At the elbow of a palletizing robot, an M16 tie rod clamps a stack of journals with 70 kN. This part sits under the rod's nut, 24 mm across flats, at the outer end. It must press on two things that lie flush: a Ø44 shim on the journal's end, and the inner ring of a tapered roller bearing with a 45 mm bore. It mustn't touch the rollers or the outer ring, which begin beyond about Ø56. A cap with a Ø62 cavity closes over it. The joint is greased and nothing turns against the part. We need 300 a year.

The nut presses on a small ring, and its 70 kN goes through the shim into the journal. The bearing starts at 45 mm and takes only the preload that the shim's thickness sets, so the part has to carry that preload outward without dishing. A plain turned disc does that. It is 55 mm across, which covers 5 mm of the inner ring all round and stops short of the rollers.

It is 8 mm thick. The journal backs it through the shim as far as 44 mm, so only the outer rim is left to bend. The hole is 17 mm, an easy fit on the M16 rod. The nut bears between the hole's broken edge, Ø18, and its own face's Ø22.5. That is 143 mm², so the pressure is about 490 MPa, and I take C45 and not a soft stock washer. Zinc keeps it clean until the grease is in.

The model, in FreeCAD:

```python
"""Journal washer."""

import FreeCAD as App
import Part
from FreeCAD import Vector

d, length = 55, 8
bore = 17
edge = 0.5

piece = Part.makeCylinder(d / 2, length).cut(Part.makeCylinder(bore / 2, length))
rims = [e for e in piece.Edges if isinstance(e.Curve, Part.Circle)]

result = piece.makeChamfer(edge, rims)
Part.show(result)
```
